A guard over the computer and circuit boards on a walking robot's deck, and the part that gives the robot its spider look.

- Datum: the cover's middle on the deck's top face, y rearward.
- Six M2.5 threads in the deck: (±46.1, ±58.0) and (±49.9, 0) mm.
- Boards and plugs below fill x ±32 mm and y −60 to +50 mm, up to 26 mm above the deck.
- Leads and air must pass at the sides, and the USB ports at the front end must stay open.
- Nothing is stowed on it, but a hand may knock it with 20 N.
- It must come off with a screwdriver alone.
- 1,000 a year; dry rooms.

At 1,000 a year a folded sheet avoids a large mould, so the cover is one laser-cut blank of 1.5 mm aluminium 5052. A flat back lies 30.5 mm above the deck, at least 4.5 mm over the boards and plugs. Six legs run out to the six screws, with open gaps between them for leads, air and the USB ports.

Each leg has three bends: an arm that rises 15° or 20°, a fin that drops steeply, and a tab that lies flat on the deck. The fins' lengths follow from those angles, so that all six tabs land in one plane. Each leg is folded from its tab inward.

The fins widen to about 34 mm for the look and narrow to 14 mm at the tab. If one leg took the whole 20 N at a 30 mm lever, its tab would see 6 × 600/(11.1 × 1.5²) = 144 MPa beside the 2.9 mm screw hole, under the sheet's yield of about 190. The back also has a round hole, a window, two small holes and a slot.

The part in build123d (millimetres):

```python
"""Cover. A spider over the boards: a flat back and six legs, each an arm, a fin and a tab.

z = 0 is the underside of the back, 30.5 above the deck's top face; DECK and COVER_TOP are heights above the middle of the robot's body.
"""

from math import cos, radians, sin
from build123d import *

T, BEND_R = 1.5, 1.5
BEND_OUT = BEND_R + T
CORNER_R = 1
TAB_R = 4
M25_CLEAR = 2.9
SERVO_HALF = 18.5
DECK = SERVO_HALF + T
COVER_TOP = 52
COVER_WAIST = 20
COVER_HALF_L = 57
COVER_MID_ROOT, COVER_END_HALF, COVER_CORNER_ROOT, COVER_SPLAY = 42, 12, 27, 25
MID_ARM, CORNER_ARM = (15, 16, 24, 82), (20, 19, 15, 85)  # rise, length, width at the tip, fall of the fin
FIN_W, FIN_WIDEST, FIN_FOOT_W, FIN_TAB, FIN_R = 37, 11, 14, 4.5, 8
COVER_HOLE_D, COVER_HOLE_Y, COVER_WINDOW, COVER_WINDOW_Y, COVER_PIN_X, COVER_PIN_D = 14, 2.5, (22, 10), 28, 14, 2.5
COVER_SLOT, COVER_SLOT_Y = (9, 3), 47


def mirrored(half):
    """A closed outline from its half on +x."""
    return half + [(-x, y) for x, y in reversed(half) if x]


def edge_plane(wall, a, b):
    """On the edge a-b of a wall: x along the edge from its middle, y off the wall."""
    a, b = Vector(a), Vector(b)
    start, end = wall.from_local_coords(a), wall.from_local_coords(b)
    return Plane((start + end) / 2, x_dir=end - start, z_dir=wall.z_dir)


def bend(wall, a, b, angle, t=T):
    """Adds a bend on the edge a-b of a wall to the part in hand; the next wall lies left of a-b. Gives that wall's plane."""
    edge, lift = edge_plane(wall, a, b), 2 * t if angle > 0 else -t
    with BuildSketch(Plane(edge.origin, x_dir=edge.x_dir, z_dir=-edge.y_dir)) as section:
        Rectangle((Vector(b) - Vector(a)).length, t, align=(Align.CENTER, Align.MIN))
    revolve(section.sketch, Axis(edge.from_local_coords((0, 0, lift)), edge.x_dir * angle), abs(angle))
    return Plane(edge.location * Pos(0, 0, lift) * Rot(angle, 0, 0) * Pos(0, 0, -lift))


def rise(start, end):
    """How far a wall's underside climbs through a bend, from one slope to the next."""
    return (BEND_OUT if end > start else -BEND_R) * (cos(radians(start)) - cos(radians(end)))


ROOT_END = Vector(COVER_END_HALF, COVER_HALF_L)
ROOT_SIDE = ROOT_END + Vector(sin(radians(COVER_SPLAY)), -cos(radians(COVER_SPLAY))) * COVER_CORNER_ROOT
ARM_ROOTS = [
    (ROOT_END, ROOT_SIDE, CORNER_ARM),
    (Vector(COVER_WAIST, COVER_MID_ROOT / 2), Vector(COVER_WAIST, -COVER_MID_ROOT / 2), MID_ARM),
    (Vector(ROOT_SIDE.X, -ROOT_SIDE.Y), Vector(ROOT_END.X, -ROOT_END.Y), CORNER_ARM),
]


def fin_length(slope, length, tip, fall):
    """Of a fin whose tab lands flat on the deck."""
    return (COVER_TOP - T - DECK + rise(0, slope) + length * sin(radians(slope)) + rise(slope, -fall) + rise(-fall, 0)) / sin(radians(fall))


with BuildPart() as cover:
    with BuildSketch():
        Polygon((0, COVER_HALF_L), *[p for a, b, _ in ARM_ROOTS for p in (a, b)], (0, -COVER_HALF_L), align=None)
    extrude(amount=T, dir=(0, 0, 1))
    for a, b, (slope, length, tip, fall) in ARM_ROOTS:
        arm, drop = bend(Plane.XY, a, b, slope), fin_length(slope, length, tip, fall)
        with BuildSketch(arm):
            Polygon(mirrored([((b - a).length / 2, 0), (tip / 2, length)]), align=None)
        extrude(amount=T)
        fin = bend(arm, (-tip / 2, length), (tip / 2, length), -slope - fall)
        with BuildSketch(fin) as shield:
            Polygon(mirrored([(tip / 2, 0), (FIN_W / 2, FIN_WIDEST), (FIN_FOOT_W / 2, drop)]), align=None)
            fillet(shield.vertices().group_by(Axis.Y)[1], FIN_R)
        extrude(amount=T)
        with BuildSketch(bend(fin, (-FIN_FOOT_W / 2, drop), (FIN_FOOT_W / 2, drop), fall)) as tab:
            Rectangle(FIN_FOOT_W, 2 * FIN_TAB, align=(Align.CENTER, Align.MIN))
            fillet(tab.vertices().group_by(Axis.Y)[-1], TAB_R)
            with Locations((0, FIN_TAB)):
                Circle(M25_CLEAR / 2, mode=Mode.SUBTRACT)
        extrude(amount=T)
    mirror(about=Plane.YZ)
    with BuildSketch():
        with Locations((0, COVER_HOLE_Y)):
            Circle(COVER_HOLE_D / 2)
        with Locations((0, COVER_WINDOW_Y)):
            RectangleRounded(*COVER_WINDOW, CORNER_R)
            with GridLocations(2 * COVER_PIN_X, 0, 2, 1):
                Circle(COVER_PIN_D / 2)
        with Locations((0, COVER_SLOT_Y)):
            SlotOverall(*COVER_SLOT)
    extrude(amount=T, mode=Mode.SUBTRACT)

result = cover.part
```
